We need the left half of a tagging gun's body, held in the hand indoors. Coordinates are (x, z) in mm: x rearward from the needle shank's front end, z up, with the needle's axis at z 115.5.

- Right half: same rim, 110 x 131. Screws 2.6 x 10 at (31, 124.3), (32.4, 101.3), (103.6, 113.4), (92.5, 16.5). Locating holes 2.08 at (8.3, 106), (45, 124), (74, 7). Its nose block crosses the parting above the needle, ahead of x 15.5. Its screw bosses at (31, 124.3) and (103.6, 113.4) cross it by 2.5 and 1.5.
- Clip: enters from above at x 16.5; the filaments trail out to the left.
- Trigger: 14 wide, 4 mm stub at (23.5, 95) ending 8.8 from the parting. Squeezed, it presses 47 N at (96, 36), 21 degrees above rearward.
- Link pin: 3 mm, at (75.5, 72), ending 7 from the parting.
- Ejector slide: 8 wide, 5.9 high, on the needle's axis, between x 35 and 95.
- Ejector rod: 1 mm, on the needle's axis, its tip at x 27 at rest.
- Needle: 1.84 mm, in a 4 mm shank that ends at x 10.5.
- Feed cam: centred at (23, 115.5), its face 0.8 right of the parting.
- Feed slide and its wire link: at z 108.3, between x 19 and 101, reaching 1.9 left of the parting.
- Clip catch: on the right half's pegs at (11, 98.5) and (10, 93), its face 1.05 right of the parting.
- Cord: 2 mm, doubled, enters through a notch at the heel, at (83.3, 7.6).

200,000 a year.

The shell must close the body, carry one end of the trigger's and the link's pivots and let the filaments out. I mould it in ABS with a straight pull, so every rib, socket and opening faces the parting or the outside. Walls are 2 mm and most ribs 1.3 mm, thin enough to limit sink marks. The trigger's stop, at 2.4 mm, and the block that guides the ejector rod, at 3.8 mm, are thicker than the wall, so the skin may sink outside them.

- Ahead of x 17.5 nothing stands above the needle's bed. That leaves room for the nose block, a 2 mm slot for the clip and a way out for the filaments. A scoop behind the slot keeps them clear, and the slot's lip is rounded.
- Ribs 6.2 mm apart at their roots, and 6.36 mm at their tips for draft, guide the slide above and below; another, 4.15 mm from the parting, guides its side.
- The trigger's socket is 4.2 mm and blind, so 1.5 mm of skin remains outside, or 1 mm under a grip groove.
- A rib behind the trigger takes its 47 N.
- Three 2 mm pegs with pointed ends find the other half's holes. Screw heads sit in counterbores of about 6 mm.
- Twenty-one grooves, 0.5 mm deep, give the palm grip.

CAD program (FreeCAD, mm):

```python
"""Left shell."""

import FreeCAD as App
import Part
from FreeCAD import Vector
from math import radians, sin, tan

HALF, WALL, RIB, PLAY, FIT = 10.5, 2, 1.3, 0.2, 0.15
DRAFT, SKIN_DRAFT = 0.6, 1.5  # degrees, on ribs and on the outside
AXIS, NOSE = 115.5, 1.5  # height of the needle's axis, and the nose's face there
RIM = [[(NOSE, 117.5, 1.5)],
       [(6.8, 130, 1.5), (30, 130.7, 2.5), (55, 129.7, 2.5), (80, 127.2, 2.5)],
       [(106.5, 123, 2.5), (109, 118.5, 2.5)],
       [(111, 109, 2.5), (110.6, 106, 2.5)],
       [(108, 103.8, 2.5), (97, 100, 4), (87, 96.2, 6), (80.5, 92, 7), (78.3, 85.5, 7), (80, 78, 7), (87, 67, 7), (94.5, 53.5, 7),
        (100.5, 39.5, 7), (103.3, 26, 7), (101, 16, 6), (96, 9.5, 5), (89, 4.6, 3.5), (81, 1.5, 2.5)],
       [(73, 0.1, 2.5)],
       [(65.5, 4.5, 3), (64.6, 14, 8), (62.6, 22.5, 10), (60.3, 34, 10), (57.8, 47.5, 10), (56, 59, 10), (53, 68, 10), (49, 74.5, 9), (44, 79.5, 8),
        (38, 84, 6), (30.5, 88.2, 4), (23.5, 89.8, 2.5), (17.5, 88, 2), (13, 85, 2), (10, 84, 1.5)],
       [(5.8, 84.5, 1.5), (3.3, 100, 1.5)]]
NOSE_HALF, CREASE, NOSE_EDGE = 5.5, 15, 1.2  # the nose tapers forward from the crease
LEDGE, CHEEK, SCOOP = 113.7, 3, (23.5, 28.5)  # scoop for the filaments: its floor, its cheek's distance from the parting, its back at the foot and above the top
RAMP = 0.3  # slope of the scoop's cheek behind the clip slot
NOTCH, NOTCH_D = (83.3, 7.6), 7
RELIEF, FLANK = 0.5, 0.45  # depth of the grooves, and width of their sloping flanks
GRIP_TOP, GRIP_PITCH, GRIP_WIDTH, GRIP_COUNT = 93.2, 4.15, 2.8, 21
GRIP_EDGE = [(39, 96), (53.5, 85), (65.5, 72.5), (75, 60), (83.8, 43), (88.6, 27), (87, 19), (81, 13), (72, 8.5)]
TAIL_FIRST, TAIL_SLOPE, TAIL_PITCH, TAIL_WIDTH, TAIL_COUNT = (82, 127), -8.5, 3.8, 2, 5  # notches on top of the tail
PANEL, PANEL_R, FRAME = [(39.5, 124.2), (37.3, 109.2), (83.8, 110.8), (83.8, 120.5)], 3.2, 1.4
SCREWS = [((31, 124.3), 4.5), ((32.4, 101.3), 2), ((103.6, 113.4), 3.5), ((92.5, 16.5), 2)]  # place, and the head's seat from the parting
COUNTERBORE = 6
SCREW_D = 2.6
PEGS, PEG_D = [((8.3, 106), 4.5), ((45, 124), 7.5), ((74, 7), 7.5)], 2  # place, and the socket's depth; the first registers the shells at the needle
MOUTH = [(19, 80), (19, 95), (40, 95), (68, 68), (74, 12.2), (62, 5.7), (40, 5.7)]  # the trigger's opening
CLIP, SLOT, T_BAR, GAP, LIP_R = 16.5, 2, 8.6, 0.7, 0.8  # middle and width of the slot; length and half width of the T-bars' channel; rounding of the slot's lip
CATCH_Y = 1.05
CATCH_PEGS = [(11, 98.5), (10, 93)]
NEEDLE_D = 1.84
SHANK_D, SHANK_END = 4, 10.5
TRIGGER_HALF, SWING, STUB_D, STUB_END = 7, 21, 4, 8.8
PIN_D = 3
PIN_RUN = 3 + FIT
LONG_PIN = 14
PIVOT = (23.5, 95)
BUFFER = (69.6, 13)  # with the trigger at rest, a point on the rear face of its pad, which meets the shell's stop when squeezed
ANCHOR = (75.5, 72)
TIP = (92, AXIS)
ARM, FORK, EYE = 1.8, 3.7, 3  # half widths of the lever's arm and fork; radius of the eyes
SLIDE_L, SLIDE_HALF, STROKE = 12.5, 4, 44
ROD_D = 1
ROD_TIP = 27
CAM = (23, AXIS)
CAM_Y = 0.8
FEED_Z = AXIS - 7.2
FEED_POSTS = (49.8, 99)
ROOT = HALF - 0.7  # ribs and bosses rise from inside the wall
TRACK = (TIP[0] - STROKE - SLIDE_L - 0.8, TIP[0] + EYE + 0.3)
CHANNEL = (CLIP - T_BAR / 2, CLIP + T_BAR / 2)


def at(point, y=0):
    return Vector(point[0], y, point[1])


def block(x0, x1, y0, y1, z0, z1):
    return Part.makeBox(x1 - x0, y1 - y0, z1 - z0, Vector(x0, y0, z0))


def prism(points, along):
    """A polygon extruded along a vector."""
    return Part.Face(Part.makePolygon([*points, points[0]])).extrude(along)


def rib(x0, x1, z0, z1, top, foot=ROOT):
    """A block with draft, full size at its foot and narrower at its top, which has the lower y."""
    d = (foot - top) * tan(radians(DRAFT))
    return Part.makeWedge(x0 + d, top, z0 + d, z0, x0, x1 - d, foot, z1 - d, z1, x1)


def outline(corners, y, inset=0):
    """A convex outline at y, inset all round. corners: (x, z, radius), with radius 0 for a sharp one."""
    points = [at(c, y) for c in corners]
    arcs = []
    for k, p in enumerate(points):
        back = (points[k - 1] - p).normalize()
        ahead = (points[(k + 1) % len(points)] - p).normalize()
        half = back.getAngle(ahead) / 2
        inward = (back + ahead).normalize()
        p = p + inward * (inset / sin(half))
        if corners[k][2]:
            r = corners[k][2] - inset
            arcs.append([p + back * (r / tan(half)), p + inward * (r / sin(half) - r), p + ahead * (r / tan(half))])
        else:
            arcs.append([p])
    edges = []
    for arc, following in zip(arcs, arcs[1:] + arcs[:1]):
        if len(arc) == 3:
            edges.append(Part.Arc(*arc).toShape())
        edges.append(Part.LineSegment(arc[-1], following[0]).toShape())
    return Part.Wire(edges)


def tapered(corners, y0, y1, taper, inset=0):
    """A convex outline extruded from y0 to y1, narrowing by taper degrees."""
    end = inset + abs(y1 - y0) * tan(radians(taper))
    return Part.makeLoft([outline(corners, y0, inset), outline(corners, y1, end)], True, True)


def post(point, d, y0, y1, draft=DRAFT):
    """A round post along y, d across at its tip y1 and wider at y0."""
    start, along, length = at(point, y0), Vector(0, y1 - y0, 0), abs(y1 - y0)
    if not draft:
        return Part.makeCylinder(d / 2, length, start, along)
    return Part.makeCone(d / 2 + length * tan(radians(draft)), d / 2, length, start, along)


def lead_in(point, d, y, depth):
    """A countersink for a hole that opens at y and runs on to y + depth."""
    return post(point, d - 0.1, y - depth, y + depth, 45)


def pillow(runs, height, inset=0):
    """An outline raised from y = 0 to a flat side at height, with rounded edges and draft; inset shrinks it all round."""
    rows = [row for run in runs for row in run]
    points = [at(row) for row in rows]
    normals = [(b - a).normalize().cross(Vector(0, -1, 0)) for a, b in zip(points, points[1:] + points[:1])]
    inward = [(m + n) * (1 / (1 + m.dot(n))) for m, n in zip(normals[-1:] + normals, normals)]
    sections = []
    for s in (0, 0.2, 0.4, 0.6, 0.8, 1):
        y = (height - inset) * s * (1.92 - 0.92 * s)
        ring = [p + n * (inset + max(r - 0.6 * inset, 0.5) * s * s + tan(radians(SKIN_DRAFT)) * y) for p, n, (_, _, r) in zip(points, inward, rows)]
        ring = [Vector(p.x, y, p.z) for p in ring]
        edges, first = [], 0
        for run in runs:
            span = [k % len(rows) for k in range(first, first + len(run) + 1)]
            steps = [float(sum((points[a] - points[b]).Length for a, b in zip(span, span[1:k + 1]))) for k in range(len(span))]
            curve = Part.BSplineCurve()
            curve.interpolate(Points=[ring[k] for k in span], Parameters=steps)
            edges.append(curve.toShape())
            first += len(run)
        sections.append(Part.Wire(edges))
    return Part.makeLoft(sections, True, False, False, 8)


def shell_form(inset=0):
    """The solid shape of the shell, on the +y side, inset under its skin."""
    corners = [(NOSE, NOSE_HALF), (2 * CREASE - NOSE, 2 * HALF - NOSE_HALF), (-5, 20), (-5, NOSE_HALF)]
    taper = prism([Vector(x, y - 1.07 * inset, 80) for x, y in corners], Vector(0, 0, 60))  # taper of the nose
    form = pillow(RIM, HALF, inset).cut(taper)
    if not inset:
        edges = [e for e in form.Edges if e.CenterOfMass.x < 6 and e.CenterOfMass.y > NOSE_HALF and e.Length > 8]
        form = form.makeFillet(NOSE_EDGE, edges)

    floor = CHEEK - 1.15 * inset
    foot = (SCOOP[0] + inset, LEDGE - inset)
    corners = [(-5, LEDGE - inset, 0), (*foot, 3 + inset), (SCOOP[1] + inset, 135, 0), (-5, 135, 0)]
    start = CLIP + SLOT / 2 + 1.65 * inset
    ramp = prism(
        [Vector(start, floor, 100), Vector(start, floor - 1, 100), Vector(start + 20, floor - 1, 100), Vector(start + 20, floor + 20 * RAMP, 100)],
        Vector(0, 0, 40),
    )
    scoop = tapered(corners, HALF + 0.5, floor, 2).cut(ramp)

    width = NOTCH_D + 2 * inset
    rings = []  # notch at the heel
    for y, r in [(HALF + 0.5, width / 2), (-0.5, width / 2 - (HALF + 1) * tan(radians(1.5)))]:
        a, b = at(NOTCH, y), at((NOTCH[0] + 2, NOTCH[1] - 6), y)
        along, across = Vector(1, 0, -3).normalize() * r, Vector(3, 0, 1).normalize() * r
        rings.append(Part.Wire([
            Part.Arc(a + across, a - along, a - across).toShape(),
            Part.LineSegment(a - across, b - across).toShape(),
            Part.Arc(b - across, b + along, b + across).toShape(),
            Part.LineSegment(b + across, a + across).toShape(),
        ]))
    notch = Part.makeLoft(rings, True, True)
    return form.cut(scoop).cut(notch)


def mouth():
    return tapered([(x, z, 0) for x, z in MOUTH], 0, TRIGGER_HALF + 0.3, 1)


def grooves():
    """Grip grooves, notches on the tail and the frame of the label panel, all cut into the skin."""
    edge = Part.BSplineCurve()
    edge.interpolate([at(p, HALF + 1) for p in GRIP_EDGE])
    back = [GRIP_EDGE[-1], (40, GRIP_EDGE[-1][1]), (30, 86), (16.5, 91.5), (15, 96), GRIP_EDGE[0]]
    lines = [Part.LineSegment(at(a, HALF + 1), at(b, HALF + 1)).toShape() for a, b in zip(back, back[1:])]
    grip = Part.Face(Part.Wire([edge.toShape(), *lines])).extrude(Vector(0, -(HALF + 1 - TRIGGER_HALF + 0.2), 0))

    top, foot, deep = GRIP_WIDTH / 2, GRIP_WIDTH / 2 - FLANK, HALF - RELIEF - 0.05
    profile = [(6, 0.1 - foot), (deep, -foot), (HALF + 0.1, -top), (HALF + 0.1, top), (deep, foot), (6, foot - 0.1)]
    strips = [prism([Vector(0, y, GRIP_TOP - k * GRIP_PITCH + z) for y, z in profile], Vector(100, 0, 0)) for k in range(GRIP_COUNT)]
    tail = []
    for k in range(TAIL_COUNT):
        x, z = TAIL_FIRST[0] + k * TAIL_PITCH, TAIL_FIRST[1]
        notch = rib(x - TAIL_WIDTH / 2, x + TAIL_WIDTH / 2, z - 2, z + 2, -1, HALF + 1)
        tail.append(notch.rotated(at(TAIL_FIRST), Vector(0, -1, 0), TAIL_SLOPE))
    cutter = grip.common(Part.makeCompound(strips)).multiFuse(tail).cut(pillow(RIM, HALF, RELIEF))

    depth = RELIEF + 0.1
    corners = [(x, z, PANEL_R) for x, z in PANEL]
    frame = tapered(corners, HALF + 0.1, HALF - RELIEF, 30)
    panel = tapered(corners, HALF - RELIEF, HALF + 0.1, 30, FRAME - depth * tan(radians(30)))
    return cutter.fuse(frame.cut(panel))


def channel():
    """The T-bars' upright channel."""
    height = 16
    spread = height * tan(radians(DRAFT))
    rings = []
    for z, d in [(AXIS + GAP, 0), (AXIS + GAP + height, spread)]:
        x0, x1, y = CHANNEL[0] - d, CHANNEL[1] + d, GAP + d
        rings.append(Part.makePolygon([Vector(x0, -y, z), Vector(x1, -y, z), Vector(x1, y, z), Vector(x0, y, z), Vector(x0, -y, z)]))
    return Part.makeLoft(rings, True, True)


def needle_seat(ahead=2):
    start, along = Vector(-ahead, 0, AXIS), Vector(1, 0, 0)
    shank = Part.makeCylinder((SHANK_D + FIT) / 2, ahead + SHANK_END + 0.05, start, along)
    needle = Part.makeCylinder(NEEDLE_D / 2 + PLAY, ahead + CHANNEL[0] + 0.1, start, along)
    return shank.fuse(needle)


def half_shell(ribs, bosses):
    """The hollow shell with its ribs and bosses, on the +y side. ribs: (x0, x1, z0, z1, y of the top)."""
    rail = EYE + 0.1
    ribs = [(TRACK[0] - 1, TRACK[1] + 2, AXIS + rail, AXIS + rail + RIB, ARM + 0.3),  # the ejector slide's rails
            (TRACK[0] - 1, TRACK[1] + 2, AXIS - rail - RIB, AXIS - rail, ARM + 0.3),
            *[(x, x + RIB, AXIS + rail + 0.5, 131, ARM + 1) for x in range(53, 90, 11)],  # brace the upper rail against the top wall
            *[(TIP[0] - x, TIP[0] - x + RIB, FEED_Z - 3, AXIS - rail - 0.5, ARM + 0.6) for x in (-1, 4, 9)],  # and the lower one, where the slide stops the trigger
            (TRACK[0] - 1, TRACK[1] + 1, AXIS - RIB / 2, AXIS + RIB / 2, SLIDE_HALF + 0.15),
            (TRACK[0] - RIB, TRACK[0], AXIS - rail - RIB, AXIS + rail + RIB, 0),  # the track's ends
            (TRACK[1] - 0.05, TRACK[1] + 7, AXIS - RIB / 2, AXIS + RIB / 2, ARM + 0.3),
            (9.5, CHANNEL[0], LEDGE - 3, AXIS + 1, 0), *ribs]  # wall behind the needle's shank
    stop = rib(BUFFER[0], BUFFER[0] + 12, BUFFER[1], BUFFER[1] + 2.4, FORK + 0.7)  # the squeezed trigger's stop
    stop = stop.rotated(at(PIVOT), Vector(0, -1, 0), SWING)
    bosses = [post(PIVOT, STUB_D + 3.2, ROOT, TRIGGER_HALF + PLAY), post(ANCHOR, PIN_D + 3, ROOT, FORK + PLAY), *bosses]
    inside = stop.multiFuse([rib(*r) for r in ribs] + bosses).removeSplitter()
    inside = inside.cut(block(-5, 120, 0, 12, -5, 140).cut(shell_form(WALL / 2)))

    shell = shell_form().cut(shell_form(WALL)).cut(mouth()).fuse(inside)
    for tool in [post(PIVOT, STUB_D + PLAY, 0, STUB_END + PLAY, 0),
                 post(ANCHOR, PIN_RUN, 0, LONG_PIN / 2 + PLAY, 0),
                 channel(),
                 needle_seat(),
                 lead_in(PIVOT, STUB_D + PLAY, TRIGGER_HALF + PLAY, 0.4),
                 lead_in(ANCHOR, PIN_RUN, FORK + PLAY, 0.6),
                 Part.makeCylinder(ROD_D / 2 + 0.1, 3, Vector(TRACK[0] - 2, 0, AXIS), Vector(1, 0, 0))]:
        shell = shell.cut(tool)
    return shell


def make_left_shell():
    floor = AXIS - ROD_D / 2 - 0.1
    ribs = [(0, CHANNEL[0] - 1, LEDGE - 2.5, AXIS, 0),  # bed of the needle
            (CHANNEL[0] - 1, CHANNEL[1] + 1, floor - RIB, floor + 0.1, -0.25),  # floor of the T-bars' channel
            (CHANNEL[1], CHANNEL[1] + RIB, AXIS, 129, 0),
            (SCOOP[1] - 1, SCOOP[1] + 3, 127, 130, SCREWS[0][1] - WALL),  # ties the top boss to the walls
            (CHANNEL[1], ROD_TIP + 2, floor - RIB, AXIS + 1.9, -ROD_D / 2),  # guides the rod and holds the cam down
            (CAM[0] + 2.4, ROD_TIP + 1.5, floor - 1, AXIS + 1.6, 0.1 - CAM_Y),
            (CAM[0] - 4, FEED_POSTS[1] + 1, FEED_Z - RIB / 2, FEED_Z + RIB / 2, ARM + 0.3)]  # holds the feed slide and its link down
    bosses = [post(p, COUNTERBORE + 2.4, ROOT, seat - WALL) for p, seat in SCREWS]
    for p, _ in PEGS:
        bosses += [post(p, PEG_D, ROOT, -3), post(p, PEG_D - 1, -3, -3.5, 45)]
    bosses.append(post([(a + b) / 2 for a, b in zip(*CATCH_PEGS)], PEG_D, ROOT, 0.1 - CATCH_Y))  # keeps the catch on its pegs

    shell = half_shell(ribs, bosses)
    for place, seat in SCREWS:
        shell = (
            shell.cut(post(place, COUNTERBORE - 0.2, HALF + 1, seat, 0.8))
            .cut(post(place, SCREW_D + PLAY, seat + 1, -1, 0))
            .cut(lead_in(place, COUNTERBORE - 0.2, HALF, -0.4))
        )
    shell = shell.cut(block(-5, CLIP + SLOT / 2, -1, HALF, floor, 135))  # the filaments' slots, and room for the nose block
    centre = Vector(CLIP + SLOT / 2 + LIP_R - 0.02, CHEEK + RAMP * LIP_R - LIP_R, floor)
    lip = prism([centre + Vector(x, y, 0) for x, y in [(-2, 0.1), (0, 0.1), (-1, 3), (-2, 3)]], Vector(0, 0, 20))  # the clip slot's rounded lip
    shell = shell.cut(lip.cut(Part.makeCylinder(LIP_R, 20, centre)))
    shell = shell.cut(block(CHANNEL[0], ROD_TIP + 3, -1, ROD_D / 2 + 0.1, floor, 2 * AXIS - floor))  # the rod's groove
    return shell.cut(grooves()).removeSplitter().mirror(Vector(0, 0, 0), Vector(0, 1, 0))


result = make_left_shell()
Part.show(result)
```
